In a hand-operated probe positioner this piece is the moving half of the sideways slide. Coordinates in mm: origin at the slide's centre on the seats of the fixed outer rails, x along the travel, y rearward, z up.
- It rests on two steel roller rails, 5.7 x 6 x 30, with M3 threads at x ±7.5, y ±5.5. Their backs are at y ±3 and their tops at z 6.
- A top plate is screwed down on it at z 9 and needs a flat seat. Its three M2 screws stand at (−12.5, −11.5), (12.5, −11.5) and (12.5, 13.5).
- Travel is 5 each way, plus 0.3. A fixed 2.5 mm pin at x 9.5 stands up to z 5 and must end it.
- A return spring, 3 mm outside diameter, acts from this pin and pushes the table to the left with 4.2 to 8.7 N.
- While play is being removed, a 1.5 mm key must reach the fixed rail's screws at x ±7.5, y −12.5 from above.
- At the rear left a capsule swings past: stay ahead of a line from (0, 17.5) to (−17.5, 15).
- Yearly need: 200, for rooms at 15 to 35 °C.

Between rail tops and top plate there are only 3 mm, so the table is a thin plate with a rib below. The rib is 6 mm wide, and the rails seat against its two ground sides. Their M3 screws pass through 3.4 mm holes, which leaves the rails free to find those shoulders. The heads are sunk 1.8 mm, so the top stays flat.

Pin and spring share the rib. A slot of 13.1 mm lets the 2.5 mm pin move 10.6 mm, which is the travel with 0.3 mm spare at each end. The spring lies in a 3.3 mm bore along the rib and pushes from the pin against an M4 plug at the left end.

Two 2.4 mm holes pass the key to the fixed rail's screws. The rear left corner is cut back by 2.5 mm for the capsule, and three M2 threads take the top plate. I mill the piece from C45 and grind the seats; being steel, it keeps step with the rails as the room warms. Nickel plating prevents rust.

CAD program (OpenSCAD, mm):

```openscad
// Table.

$fn = 96;

WIDTH = 35;
HALF = WIDTH / 2;
TRAVEL = 10;
OVERRUN = 0.3;
RAIL_W = 5.7;
RAIL_H = 6;
RAIL_HOLES = [-7.5, 7.5];
RAIL_EDGE = 2.5;
// half widths, and the gap to what moves
RIB = 3;
CHANNEL = 15;
RELIEF = 0.5;
// stock on the rail seats and shoulders; the wheel runs out in their corners
GRIND = 0.1;
UNDERCUT_W = 0.6;
UNDERCUT_D = 0.4;
KEY_HOLE = 2.4;  // a key reaches the screws of the preloaded rail
STOP_D = 2.5;
STOP_AT = 9.5;
STOP_TIP = 5;
SPRING_BORE = 3.3;
PLUG_L = 4;
TABLE_T = 3;
TABLE_SINK = 1.8;
TABLE_SCREWS = [[-12.5, -11.5], [12.5, -11.5], [12.5, 13.5]];

TOP = RAIL_H + TABLE_T;
eps = 0.01;

// Box between two limits on each axis.
module block(x, y, z) {
    translate([x[0], y[0], z[0]])
        cube([x[1] - x[0], y[1] - y[0], z[1] - z[0]]);
}

module slot(length, width) {
    hull()
        for (side = [-1, 1])
            translate([side * (length - width) / 2, 0])
                circle(d = width);
}

// Seats of two inner rails under z = RAIL_H, and between them the rib with its stop slot and spring bore.
module rib(travel) {
    difference() {
        union() {
            block([-HALF, HALF], [-RIB - RAIL_W, RIB + RAIL_W], [RAIL_H, RAIL_H + RELIEF + eps]);
            block([-HALF, HALF], [-RIB, RIB], [0, RAIL_H + eps]);
        }
        for (side = [0, 1])
            mirror([0, side, 0])
                block([-HALF - eps, HALF + eps], [RIB - UNDERCUT_D, RIB + eps],
                      [RAIL_H - GRIND - UNDERCUT_W, RAIL_H - GRIND]);
        translate([-HALF - eps, 0, RAIL_H / 2])
            rotate([0, 90, 0]) {
                cylinder(d = SPRING_BORE, h = WIDTH + 2 * eps);
                cylinder(d = 4, h = PLUG_L + 2 + eps);
            }
        translate([STOP_AT, 0, -eps])
            linear_extrude(STOP_TIP + 0.5 + eps)
                slot(travel + 2 * OVERRUN + STOP_D, STOP_D + 0.3);
    }
}

module table() {
    difference() {
        union() {
            block([-HALF, HALF], [-HALF, HALF], [RAIL_H + RELIEF, TOP]);
            rib(TRAVEL);
        }

        // clears the Y capsule
        run = HALF * eps;
        rise = (HALF - CHANNEL) * eps;
        translate([0, 0, -eps])
            linear_extrude(TOP + 2 * eps)
                polygon([[run, HALF + rise], [-HALF - run, HALF + rise], [-HALF - run, CHANNEL - rise]]);

        // the rails are free to seat against the rib
        for (x = RAIL_HOLES, side = [-1, 1])
            translate([x, side * (RIB + RAIL_EDGE), 0]) {
                translate([0, 0, -eps])
                    cylinder(d = 3.4, h = TOP + 2 * eps);
                translate([0, 0, TOP - TABLE_SINK])
                    cylinder(r = 3, h = TABLE_SINK + eps);
            }

        for (x = RAIL_HOLES)
            translate([x, RAIL_EDGE - CHANNEL, RAIL_H])
                cylinder(d = KEY_HOLE, h = TABLE_T + eps);

        for (p = TABLE_SCREWS)
            translate([p[0], p[1], -eps])
                cylinder(r = 1, h = TOP + 2 * eps);
    }
}

table();
```
